Two of these gears, 200,000 a year, pass the motion in a toy robot's head from a central pin to the pin of one eye at equal speed, about 50 rpm. The pins are knurled steel, 2 mm across, parallel and 16.5 mm apart; counted forward from the head's upright shaft, a crown gear's hub on the central pin ends at 9.2 mm and the housing's front wall begins at 13.5 mm, with walls 11.9 mm above and below the pins and a side wall 9.6 mm outward of the eye's pin, or 9.4 mm at its rounded corner by the front wall. If an eye is jammed, a clutch upstream lets go only when 60 mN m reaches these teeth.

Equal speed at 16.5 mm makes both gears alike, with a pitch diameter of 16.5 mm. I take 22 teeth of module 0.75, which are 18 mm across the tips and clear the walls above and below by 2.9 mm, and the side wall by 0.4 mm at its rounded corner.

The jam sets the tooth size: 60 / 8.25 = 7.3 N on teeth 3 mm wide gives 7.3 / (3 × 0.75 × 0.33) = 10 MPa, safe in moulded acetal.

Only 4.3 mm is free along the pin. The teeth end 0.3 mm short of the front wall. A hub 5 mm across stands 0.5 mm out behind them and stops 0.5 mm from the crown gear's hub, which leaves room for the gate's vestige on its end. The press bore of 1.98 mm is 3.5 mm long, of which 2.9 mm between the lead-ins grips the pin, and at 60 mN m its surface sees 3.3 MPa.

CAD program (CadQuery, mm):

```python
"""Eye spur. Z = 0 is at the end of the crown gear's hub, 9.2 mm forward of the upright shaft; +Z points forward."""

import math
import cadquery as cq

GATE_ROOM = 0.5
PRESS_BORE = 1.98
HUB = 5
COARSE = 0.75
BACKLASH = 0.06
EYE_SPUR_T = 22


def polar(radius, degrees):
    return radius * math.cos(math.radians(degrees)), radius * math.sin(math.radians(degrees))


def spur(module, teeth, z0, z1, addendum=1.0, backlash=BACKLASH):
    """Involute teeth of 20 degrees round Z, the first on +X."""
    involute = lambda angle: math.tan(angle) - angle
    pitch, pressure = module * teeth / 2, math.radians(20)
    base, root, tip = pitch * math.cos(pressure), pitch - module * (addendum + 0.25), pitch + module * addendum
    thick = module * math.pi / 2 - backlash
    half = lambda r: math.degrees(thick / 2 / pitch + involute(pressure) - involute(math.acos(min(base / r, 1))))
    low = max(base, root)
    middle = low + 0.45 * (tip - low)
    at = lambda r, side, k: polar(r, k * 360 / teeth + side * half(r))

    profile = cq.Workplane("XY", origin=(0, 0, z0)).moveTo(*at(root, -1, 0))
    for k in range(teeth):
        if root < base:
            profile = profile.lineTo(*at(low, -1, k))
        profile = (
            profile.threePointArc(at(middle, -1, k), at(tip, -1, k))
            .lineTo(*at(tip, 1, k))
            .threePointArc(at(middle, 1, k), at(low, 1, k))
        )
        if root < base:
            profile = profile.lineTo(*at(root, 1, k))
        profile = profile.threePointArc(polar(root, (k + 0.5) * 360 / teeth), at(root, -1, k + 1))
    return profile.close().extrude(z1 - z0)


hub = cq.Workplane("XY", origin=(0, 0, GATE_ROOM)).circle(HUB / 2).extrude(1 - GATE_ROOM)

# A hole along Z with a lead-in at each end
gear = (
    spur(COARSE, EYE_SPUR_T, 1, 4)
    .union(hub)
    .faces("<Z")
    .workplane(origin=(0, 0, GATE_ROOM))
    .hole(PRESS_BORE)
    .edges(cq.selectors.RadiusNthSelector(0))
    .chamfer(0.3)
)

result = gear
```
